This housing closes the inner half of a track gearbox and carries its motor. Origin on the output axis; x forward, y up, z outward from the side plate's inner face.

1. Joint to the outer half: z = −5. Dowels, 5 mm: (64.1, −37), (−79.2, −21.2). M5 screws: (−25.3, 120.4), (−13.4, −75.8).
2. M8 screws from the side plate: (78.7, 6.9), (33.4, −71.6), (−55.9, −55.9), (−117.7, 16.7).
3. Output bearing: 35 mm outside, z −27 to −17, up to 3.6 kN.
4. Pinion shaft at (−55.7, 39.2): bearing 28 mm outside, z −27.5 to −19.5, up to 1.9 kN; gear 97.6 mm across, z −18 to −6.
5. Motor at (−18, 79): flange on z = −31, 40 mm spigot, three M6 screws at radius 39 and 30°, 150°, 270°.
6. Outer rings slide, with 0.2 mm end play. Grease inside, weather outside.

A closed shell with bosses in odd places suits casting, and 500 a year suits sand rather than a die. A356 is light and machines well. The walls are drafted 2°, and the joint and back carry 2 mm of stock that is milled off.

The case is 26 mm deep. Its floor is 11.5 mm thick, which lets both bearing seats be sunk into it and gives the M6 motor screws 10 mm of thread. The output bearing bears on about 7 mm of seat: 3,600 / (35 × 7) = 15 MPa.

The pocket follows the gears and leaves about 1.6 mm round the large one. The wall swells into a lug at each M8 screw and dowel, and each lug runs back into the wall. The M8 threads go right through. A relief at each seat's floor keeps the inner ring from rubbing.

The model, in build123d:

```python
"""Right gear case."""

import math
from build123d import *

def polar(radius, angle, centre=(0, 0)):
    return centre[0] + radius * math.cos(math.radians(angle)), centre[1] + radius * math.sin(math.radians(angle))


def heading(a, b):
    return math.degrees(math.atan2(b[1] - a[1], b[0] - a[0]))


def runs(circles):
    """The straight runs of a belt laid anticlockwise round (x, y, r) circles: start, end and outward angle of each."""
    out = []
    for a, b in zip(circles, circles[1:] + circles[:1]):
        angle = heading(a, b) - math.degrees(math.acos((a[2] - b[2]) / math.dist(a[:2], b[:2])))
        out.append((polar(a[2], angle, a), polar(b[2], angle, b), angle))
    return out


MOTOR_AT = (-18, 79)
STAGE_1 = (0.8, 17, 120)
STAGE_2 = (1.25, 17, 92)
SPAN_1, SPAN_2, SPAN = STAGE_1[0] * sum(STAGE_1[1:]) / 2, STAGE_2[0] * sum(STAGE_2[1:]) / 2, math.hypot(*MOTOR_AT)
LAY_AT = polar(SPAN_2, heading((0, 0), MOTOR_AT) + math.degrees(math.acos((SPAN ** 2 + SPAN_2 ** 2 - SPAN_1 ** 2) / (2 * SPAN * SPAN_2))))
SPLIT, CASE_FLOOR, CASE_BACK, DRAFT, CAST_WALL = -5, -19.5, -31, 2, 6
OUT_INNER = (17, 35, 10, -27)
LAY_INNER = (12, 28, 8, -27.5)
MOUNTS = [*(polar(79, a) for a in (5, -65, -135)), polar(66, 200, LAY_AT)]
DOWELS = [polar(74, -30), polar(82, -165)]
CASE_SCREWS = [polar(42, 100, MOTOR_AT), polar(77, -100)]
SPIGOT_D = 40
MOTOR_SCREWS = [polar(39, a) for a in (30, 150, 270)]


def outline(*corners):
    """A face through corners (x, y), rounded where a radius follows."""
    if sum(a[0] * b[1] - b[0] * a[1] for a, b in zip(corners, corners[1:] + corners[:1])) < 0:
        corners = corners[::-1]
    face = Face(Wire.make_polygon([c[:2] for c in corners]))
    for x, y, *radius in corners:
        if radius:
            face = face.fillet_2d(radius[0], [nearest(face, (x, y))])
    return face


def nearest(shape, point):
    return min(shape.vertices(), key=lambda v: math.dist((v.X, v.Y), point))


def hull(*circles):
    """The face inside a belt laid anticlockwise round (x, y, r) circles."""
    r, edges = runs(list(circles)), []
    for (a, b, angle), before, c in zip(r, r[-1:] + r, circles):
        edges += [Edge.make_three_point_arc(before[1], polar(c[2], angle - (angle - before[2]) % 360 / 2, c), a), Edge.make_line(a, b)]
    return Face(Wire(edges))


def box(x, y, z, r=0):
    """A block between two values on each axis, its upright edges rounded."""
    corners = [(x[0], y[0]), (x[1], y[0]), (x[1], y[1]), (x[0], y[1])]
    return Solid.extrude(outline(*[(*c, r) if r else c for c in corners]), (0, 0, z[1] - z[0])).translate((0, 0, z[0]))


def rod(a, b, d):
    way = Vector(b) - Vector(a)
    return Solid.make_cylinder(d / 2, way.length, Plane(a, z_dir=way))


def turned(*profile):
    """The solid of a profile of (radius, z) corners about the z axis."""
    return Solid.revolve(Plane.XZ * outline(*profile), 360, Axis.Z)


STOCK = 2  # on the faces of a casting that are machined


def tapped(d, depth, drilled, z, way):
    """A blind tapped hole on the z axis, from z along way."""
    core = (d - THREAD_PITCH[d]) / 2
    return turned((0, z), (d / 2, z), (d / 2, z + way * depth), (core, z + way * depth), (core, z + way * drilled), (0, z + way * (drilled + 0.6 * core)))


def case_room(wall=0):
    return hull((0, 0, 61 + wall), (*MOTOR_AT, 45 + wall), (*LAY_AT, 51 + wall))


def case_outline():
    with BuildSketch() as face:
        add(case_room(CAST_WALL + 1))
        for place in MOUNTS + DOWELS + CASE_SCREWS[1:]:
            centre, radius = LAY_AT if place == MOUNTS[-1] else (0, 0), 10 if place in MOUNTS else 8
            add(hull((*place, radius), (*polar(24, heading(place, centre), place), radius + 4)))
    return face.face()


def drafted(face, z, to, taper=DRAFT):
    """A face drawn from z to another height, narrowing by the draft."""
    with BuildPart() as part:
        extrude(face.translate((0, 0, z)) if to > z else -face.translate((0, 0, z)), abs(to - z), taper=taper)
    return part.part


def hollow(face, z, to):
    """A drafted pocket with a rounded floor."""
    pocket = drafted(face, z, to).solid()
    return pocket.fillet(2, pocket.faces().sort_by(Axis.Z)[-(to > z)].edges())


def gear_case_casting():
    """The case as it leaves the sand, with stock on the rim and the back."""
    with BuildSketch() as room:
        add(case_room())
        add(hull((*CASE_SCREWS[0], 7), (*polar(20, 100, CASE_SCREWS[0]), 12)), mode=Mode.SUBTRACT)
        fillet(room.vertices().sort_by_distance(CASE_SCREWS[0] + (0,))[2:4], 4)
    with BuildPart() as case:
        add(drafted(case_outline(), CASE_BACK - STOCK, SPLIT + STOCK))
        add(hollow(room.face(), SPLIT + STOCK, CASE_FLOOR), mode=Mode.SUBTRACT)
    return case.part


def seat(place, d, mouth, floor, relief):
    """A bearing seat with a lead-in, and a relief under the inner ring."""
    way = math.copysign(1, floor - mouth)
    return turned((0, mouth), (d / 2 + 0.5, mouth), (d / 2, mouth + way * 0.5), (d / 2, floor), (relief / 2, floor), (relief / 2, floor + way * 0.5), (0, floor + way * 0.5)).translate(place)


H7, END_PLAY = 0.01, 0.2  # the inner rings are pressed on the shafts; the outer rings slide in their seats, with some play between the floors
CASE_SEATS = [((0, 0), OUT_INNER[1] + H7, CASE_FLOOR, OUT_INNER[3] - END_PLAY, 29), (LAY_AT, LAY_INNER[1] + H7, CASE_FLOOR, LAY_INNER[3] - END_PLAY, 23)]
MOTOR_HOLES = [(MOTOR_AT[0] + x, MOTOR_AT[1] + y) for x, y in MOTOR_SCREWS]
CASE_TAP = (5, 13, 17)
THREAD_PITCH = {3: 0.5, 4: 0.7, 5: 0.8, 6: 1, 8: 1.25, 10: 1.5, 12: 1.75, 16: 2}

through = lambda places, d, top=SPLIT, low=CASE_BACK: [rod((*p, low), (*p, top), d) for p in places]
with BuildPart() as case:
    add(gear_case_casting())
    add(box((-200, 200), (-200, 200), (CASE_BACK, SPLIT)), mode=Mode.INTERSECT)
    add([seat(*s) for s in CASE_SEATS], mode=Mode.SUBTRACT)
    add(through([MOTOR_AT], SPIGOT_D, CASE_FLOOR) + through(MOTOR_HOLES, 6, CASE_FLOOR) + through(MOUNTS, 8) + through(DOWELS, 5), mode=Mode.SUBTRACT)
    add([tapped(*CASE_TAP, SPLIT, -1).translate(p) for p in CASE_SCREWS], mode=Mode.SUBTRACT)

result = case.part
```
